- One half of a small robot's forearm and hand. The arm waves, and the hand holds a 20 g card.
- Datum: the elbow axis is x; the forearm hangs along −z and bends toward −y. This half lies on the −x side and meets the other at x = 0.
- Elbow servo's output disc: 11 mm, x −13.5 to −16.5, flats at y = ±4, M2 thread in its centre.
- Upper arm: 26 mm wide, with an end radius of 13 mm about the elbow. It stays clear from 0 to 80 degrees of bend.
- A 2.2 mm tapping screw comes through the other half at y = 0, z = −40.
- Hand lamp: 20 mm dome, 7 mm high, on a 14 mm shank 6 mm long, facing down the arm, with a two-core lead from the elbow.
- Nothing beyond 105 mm from the elbow.
- Torque: 0.3 N m peak.
- 300 a year.

Split lengthwise, the forearm closes round the elbow from both sides, and its lead can be laid in before it is shut. Nylon powder printing suits the hollow, curved half; no tool has to release it.

Forces are small. At the fingertips, 93 mm out, 0.3 N m is about 3 N, so a 2 mm wall is enough. Material is left solid only where something bears. A keyed pocket takes the servo's disc with 0.1 mm of play and keeps 1.5 mm under the M2 head. An 8 mm boss takes the wrist screw. The wrist's end is solid and seats the lamp at z = −71.

The elbow opening has a 13.6 mm radius and leaves 0.5 mm beside the upper arm. It is open toward −y for the bend.

The hand is a mitten: a finger paddle 28 mm wide and 12 mm thick faces a 14 mm thumb. The lamp's bore runs out between them and hollows both, so the gap is 20.6 mm in the middle. The lamp's dome fills it down to z = −78, 2 mm short of the thumb's tip. Finger and thumb don't move, so a thin card needs a clip; it goes on the finger paddle, which reaches 15 mm past the dome. Each half carries half of both.

The model, in CadQuery:

```python
"""Forearm shell."""

import math
import cadquery as cq

SIDES = (1, -1)
CLEARANCE = {2: 2.4, 3: 3.4, 4: 4.5, 5: 5.5, 6: 6.6}  # ISO 273 medium
SHELL = 2
GLOW_D = 20
GLOW_SEAT_D = 14
ARM_SERVO = dict(nose=6, tail=17, width=12, height=22, horn=11, flats=8, shaft=5)
HORN_GAP, HORN_T = 2.5, 3
UPPER_W = 26
FORK_GAP, FOREARM_L, WRIST_SCREW = UPPER_W + 1, 74, (0, -40)
FOREARM = [(-25, 25, 25), (8, 26, 26), (35, 25, 24), (52, 22, 22), (FOREARM_L + 3, 21, 21)]  # along the arm, half width, half depth
FINGERS, THUMB = (14, -68, 50, 28, 12), (-13, -66, 28, 14, 10)  # y, z, length, width, thickness


def rod(d, start, end):
    """A cylinder between two points."""
    way = cq.Vector(*end) - cq.Vector(*start)
    return cq.Solid.makeCylinder(d / 2, way.Length, cq.Vector(*start), way)


def brick(x, y, z):
    """A box over three spans."""
    low, high = zip(*map(sorted, (x, y, z)))
    return cq.Solid.makeBox(*(b - a for a, b in zip(low, high)), cq.Vector(*low))


def both(half):
    return -half, half


def section(x, half_w, half_h, n):
    """A superellipse across the arm, x down from the elbow. n: 2 is an ellipse, 3 is full."""
    edges = []
    for high in (half_h, -half_h):
        turns = [k * math.pi / 400 for k in range(401)]
        fine = [cq.Vector(-half_w * math.copysign(abs(math.cos(t)) ** (2 / n), math.cos(t)), high * round(math.sin(t), 12) ** (2 / n), -x) for t in turns]
        run = [0]
        for a, b in zip(fine, fine[1:]):
            run.append(run[-1] + (b - a).Length)
        points = [fine[0]]
        for k in range(1, 12):
            s = run[-1] * k / 12
            i = sum(r <= s for r in run) - 1
            points.append(fine[i] + (fine[i + 1] - fine[i]) * ((s - run[i]) / (run[i + 1] - run[i])))
        points.append(fine[-1])
        ways = [cq.Vector(0, math.copysign(run[-1] / 12, way * high), 0) for way in SIDES]
        edges.append(cq.Edge.makeSpline(points, tangents=ways, parameters=list(range(13)), scale=False))
    return cq.Wire.assembleEdges(edges)


def rounded(row, depth):
    """Rows that close an end as a dome of that depth."""
    x, half_w, half_h = row
    shares = (0.12, 0.2, 0.3, 0.4, 0.5, 0.6, 0.7, 0.8, 0.87, 0.93, 0.97, 0.99, 1)
    return [(x + depth * (1 - math.sqrt(1 - f * f)), half_w * f, half_h * f) for f in shares]


def even(rows, count=22):
    """Rows at even steps, on curves that pass through the given ones and never overshoot them."""
    steps = [math.hypot(b[0] - a[0], max(abs(b[1] - a[1]), abs(b[2] - a[2]))) for a, b in zip(rows, rows[1:])]
    rates = [[(v - u) / h for u, v in zip(a, b)] for a, b, h in zip(rows, rows[1:], steps)]
    slopes = [rates[0], *([2 * p * q / (p + q) if p * q > 0 else 0 for p, q in zip(a, b)] for a, b in zip(rates, rates[1:])), rates[-1]]
    out = []
    for i in range(count):
        s, k = i * sum(steps) / (count - 1), 0
        while k < len(steps) - 1 and s > steps[k]:
            s, k = s - steps[k], k + 1
        t, h = s / steps[k], steps[k]
        out.append([(1 + 2 * t) * (1 - t) ** 2 * a + t * (1 - t) ** 2 * h * p + t * t * (3 - 2 * t) * b + t * t * (t - 1) * h * q
                    for a, b, p, q in zip(rows[k], rows[k + 1], slopes[k], slopes[k + 1])])
    return out


def closed(rows, start, end, wall=0):
    """Rows (x, half width, half height) with a dome of the given depth at either end; with wall, those of the room inside."""
    rows = [(x, w - wall, h - wall) for x, w, h in rows]
    for way, dome in ((1, start), (-1, end)):
        first, *rest = rows[::way]
        first = (first[0] + way * wall, *first[1:])
        rows = (rounded(first, way * (dome - wall)) + rest)[::way]
    return rows


def body(rows, n):
    """A smooth solid through the rows, down the arm."""
    return cq.Workplane(obj=cq.Solid.makeLoft([section(*row, n) for row in even(rows)]))


SEAT = 0.3  # play of the lamp's shank in its hole
HORN_FACE = ARM_SERVO["height"] / 2 + HORN_GAP  # inner face of a horn, from the servo's middle
HORN_SCREW = HORN_FACE + HORN_T + 1.5
GLOW_SEAT = 3 - FOREARM_L


def horn_pocket(servo, play=0.1, before=0.5):
    """Room for a servo's output disc: round, with two flats that carry the torque."""
    return (
        cq.Workplane("YZ", origin=(-HORN_FACE - HORN_T, 0, 0))
        .circle(servo["horn"] / 2 + play)
        .extrude(HORN_T + before)
        .intersect(cq.Workplane().box(100, servo["flats"] + 2 * play, 2 * servo["horn"]))
    )


def elbow_room(grow):
    """What the upper arm sweeps through in the forearm."""
    r = FORK_GAP / 2 + 0.1 + grow
    return (
        cq.Workplane(origin=(0, r - 40, 40 - r))
        .box(FORK_GAP + 2 * grow, 80, 80)
        .edges("|X")
        .fillet(r)
    )


def digit(y, z, length, width, thickness):
    """A rounded paddle that stands out of the wrist."""
    return (
        cq.Workplane("XZ", origin=(0, y, z))
        .slot2D(length, width, 90)
        .extrude(thickness / 2, both=True)
        .faces("|Y")
        .edges()
        .fillet(thickness / 2 - 1)
    )


# Forearm and mitten; the origin is on the elbow's axis and -y is the way it bends.
ends = dict(start=24, end=19)
room = (
    body(closed(FOREARM, wall=SHELL, **ends), 2.2)
    .cut(elbow_room(1.8))
    .cut(rod(15, (-30, 0, 0), (30, 0, 0)))
    .cut(rod(8, (-30, *WRIST_SCREW), (30, *WRIST_SCREW)))
    .cut(brick(both(30), both(30), (-FOREARM_L - 10, GLOW_SEAT + 4)))
)
whole = (
    body(closed(FOREARM, **ends), 2.2)
    .union(digit(*FINGERS))
    .union(digit(*THUMB))
    .cut(room)
    .cut(elbow_room(0))
    .cut(rod(GLOW_D + 0.6, (0, 0, GLOW_SEAT), (0, 0, -FOREARM_L - 30)))
    .cut(rod(GLOW_SEAT_D + SEAT, (0, 0, GLOW_SEAT), (0, 0, GLOW_SEAT + 6)))
    .cut(brick(both(2.5), (-12, 8), (-18, -8)))  # cable slot
)

# The forearm's cheek on one horn: the keyed pocket and the sunk central screw.
whole = (
    whole.cut(horn_pocket(ARM_SERVO))
    .cut(rod(CLEARANCE[2], (0, 0, 0), (-30, 0, 0)))
    .cut(rod(4.8, (-HORN_SCREW, 0, 0), (-30, 0, 0)))
)

# Pilot hole of the tapping screw across the parting plane.
whole = whole.cut(rod(round(0.78 * 2.2, 1), (9, *WRIST_SCREW), (-9, *WRIST_SCREW)))

# The half on the -x side.
result = whole.intersect(cq.Workplane(obj=brick((-60, 0), both(60), both(150))))
```
